- Carries twelve 5 mL tubes in a bench centrifuge at 15,000 rpm, with at least 18,000 × g at their tips. 1,500 a year.
- Heights are from the foot, radii from the spin axis.
- Tubes: 16.8 mm diameter, 57–60 mm long, 14° taper per side, 4 mm tip radius, 9.5 g filled; holes 17.2–17.5 mm. Caps are 19.6 mm across.
- Caps must stay below a 45° cone that passes radius 37 at height 45.2 and rises outward.
- Steel hub: 26.025 mm shank with a 1.5 mm O-ring at height 24, 32 mm flange resting at height 26. A 38 mm locknut, 7 mm thick, presses up at height 12 with 10 kN. The hub must stay centred at speed.
- Lid: 126.8 mm spigot ending at height 43.2, with a 45° seat above it; squeezes a 2 mm soft O-ring by 20%.
- Swept diameter 195 mm at most.
- Steam at 121 °C, detergent, ethanol.
- Spin stress under a third of yield.

Spin stress picks the alloy. An estimated 90 MPa is too near a third of yield for 6061, but well under the 168 MPa of 7075-T6. The body is turned from billet, seal groove included, its bores are milled, and it is anodised.

The bores lean 45°, which lays the caps parallel to the cone they must stay below. Their mouths lie on a 52 mm radius, so 60 mm tubes keep about 1.4 mm between caps. Each is 17.3 mm wide, 43 mm deep and shaped like the tube, so metal takes the pull of up to 2 kN. The bowl's cone stands square to them for drilling.

The hub's bore is 26.0 mm, 0.025 mm tight, because any play would let the body creep off centre. The rim is bored to 127 mm with a 45° mouth that centres and stops the lid. The seal groove's floor at 41.6 mm leaves 1.6 mm for the 2 mm cord.

A 12 mm deep hollow underneath saves about 0.36 kg and houses the locknut.

CAD program (FreeCAD, mm):

```python
"""Rotor body."""

import FreeCAD as App
import Part
from FreeCAD import Vector
from math import cos, radians, sin, tan

BODY_D, BODY_H, EDGE_R = 173.4, 45, 6
RIM_D, RIM_BORE, NECK_R = 130, 127, 3
SHOULDER_D, SHOULDER_Z, SHOULDER_ANGLE, FLANK_ANGLE = 147, 30.5, 35, 32
FOOT_ANGLE = 15
LIP_Z, FLOOR_Z = 43, 26
RIM_CONE = 0.8  # 45 degree seat in the rim's mouth, which centres and stops the lid
WEB_Z, RELIEF_D = 12, 132  # hollow of the underside
SEAT_D = 26
BREAK = 0.3
SEAL_LEAD_W, SEAL_LEAD_H = 0.4, 1  # lead-in of a bore that an O-ring enters
PLACES, BORE_ANGLE, BORE_D, LEAD_IN = 12, 45, 17.3, 0.5
BORE_DEPTH = 43
MOUTH_R, MOUTH_Z = 52, 35
TIP_R, TAPER_ANGLE = 4, 14
LID_GAP = 0.2
SPIGOT_H = 2
RIM_SEAL, RIM_SQUEEZE = (121.4, 2), 0.4  # as fitted: a soft 120 x 2, stretched over the lip
LID_Z = BODY_H + LID_GAP
SPIGOT_Z = LID_Z - SPIGOT_H
RIM_GROOVE_Z = SPIGOT_Z - RIM_SEAL[1] + RIM_SQUEEZE
AXIS = Vector(0, 0, 1)


def slope(degrees):
    return tan(radians(degrees))


def bowl_r(z):
    """Radius of the bowl's cone, which stands square to the bores."""
    return MOUTH_R + (z - MOUTH_Z) / slope(BORE_ANGLE)


EDGE_HALF = radians(90 - FOOT_ANGLE + FLANK_ANGLE) / 2
EDGE_CORNER = BODY_D / 2 - EDGE_R + EDGE_R * cos(EDGE_HALF - radians(FLANK_ANGLE)) / cos(EDGE_HALF)
EDGE_Z = SHOULDER_Z - (EDGE_CORNER - SHOULDER_D / 2) / slope(FLANK_ANGLE)
BODY_OUTSIDE = [
    (RIM_D / 2 - BREAK, BODY_H),
    (RIM_D / 2, BODY_H - BREAK),
    (RIM_D / 2, SHOULDER_Z + (SHOULDER_D - RIM_D) / 2 * slope(SHOULDER_ANGLE), NECK_R),
    (SHOULDER_D / 2, SHOULDER_Z),
    (EDGE_CORNER, EDGE_Z, EDGE_R),
    (EDGE_CORNER - EDGE_Z / slope(FOOT_ANGLE), 0),
]
BODY_BOWL = [
    (RIM_BORE / 2 + RIM_CONE, BODY_H),
    (RIM_BORE / 2, BODY_H - RIM_CONE),
    (RIM_BORE / 2, LIP_Z),
    (bowl_r(LIP_Z) - BREAK, LIP_Z),
    (bowl_r(LIP_Z) - BREAK, LIP_Z - BREAK),
    (bowl_r(FLOOR_Z), FLOOR_Z, 3),
    (SEAT_D / 2 + SEAL_LEAD_W, FLOOR_Z),
    (SEAT_D / 2, FLOOR_Z - SEAL_LEAD_H),
]
BODY_RELIEF = [
    (RELIEF_D / 2, 0),
    (RELIEF_D / 2 - WEB_Z * slope(BORE_ANGLE), WEB_Z, 8),
    (SEAT_D / 2 + BREAK, WEB_Z),
    (SEAT_D / 2, WEB_Z + BREAK),
]
RIM_GROOVE = (RIM_SEAL[0], RIM_BORE, RIM_GROOVE_Z, LIP_Z - RIM_GROOVE_Z)
PLACE_ANGLES = [(n + 0.5) * 360 / PLACES for n in range(PLACES)]
TUBE_PLACES = [
    App.Placement(Vector(), App.Rotation(AXIS, angle))
    * App.Placement(Vector(MOUTH_R, 0, MOUTH_Z), App.Rotation(Vector(0, 1, 0), -BORE_ANGLE))
    for angle in PLACE_ANGLES
]


def section(*corners):
    """Half section of a turned shape."""
    points = [Vector(corner[0], 0, corner[1]) for corner in corners]
    edges = []
    last = points[-1]  # the last corner is always sharp
    for i, corner in enumerate(corners):
        point = points[i]
        if len(corner) == 3:
            radius = corner[2]
            back = (points[i - 1] - point).normalize()
            ahead = (points[i + 1] - point).normalize()
            inward = (back + ahead).normalize()
            half = back.getAngle(ahead) / 2
            start = point + back * (radius / tan(half))
            middle = point + inward * (radius / sin(half) - radius)
            end = point + ahead * (radius / tan(half))
            edges.append(Part.LineSegment(last, start).toShape())
            edges.append(Part.Arc(start, middle, end).toShape())
            last = end
        else:
            edges.append(Part.LineSegment(last, point).toShape())
            last = point
    return Part.Face(Part.Wire(edges))


def ring(inner, outer, z, width):
    return section((inner / 2, z), (outer / 2, z), (outer / 2, z + width), (inner / 2, z + width))


def taper(diameter, top):
    """Half section of a tube's cylinder, cone and round tip; z = 0 is the bore's mouth."""
    a, centre = radians(TAPER_ANGLE), TIP_R - BORE_DEPTH
    middle = (radians(90) + a) / 2
    start = Vector(TIP_R * cos(a), 0, centre - TIP_R * sin(a))
    knee = Vector(diameter / 2, 0, start.z + (diameter / 2 - start.x) / tan(a))
    bottom = Vector(0, 0, centre - TIP_R)
    sides = Part.makePolygon([start, knee, Vector(diameter / 2, 0, top), Vector(0, 0, top), bottom])
    tip = Part.Arc(bottom, Vector(TIP_R * cos(middle), 0, centre - TIP_R * sin(middle)), start)
    return Part.Face(Part.Wire(sides.Edges + [tip.toShape()]))


def make_bore():
    tube = taper(BORE_D, 0).revolve(Vector(), AXIS, 360)
    lead = Part.makeCone(BORE_D / 2, BORE_D / 2 + LEAD_IN + 1, LEAD_IN + 1, Vector(0, 0, -LEAD_IN))
    return tube.fuse(lead).removeSplitter()


bore = make_bore()
body = section(*BODY_OUTSIDE, *BODY_RELIEF, *reversed(BODY_BOWL)).revolve(Vector(), AXIS, 360)
body = body.cut(ring(*RIM_GROOVE).revolve(Vector(), AXIS, 360))
body = body.cut([bore.transformed(place.toMatrix()) for place in TUBE_PLACES])

result = body.removeSplitter()
Part.show(result)
```
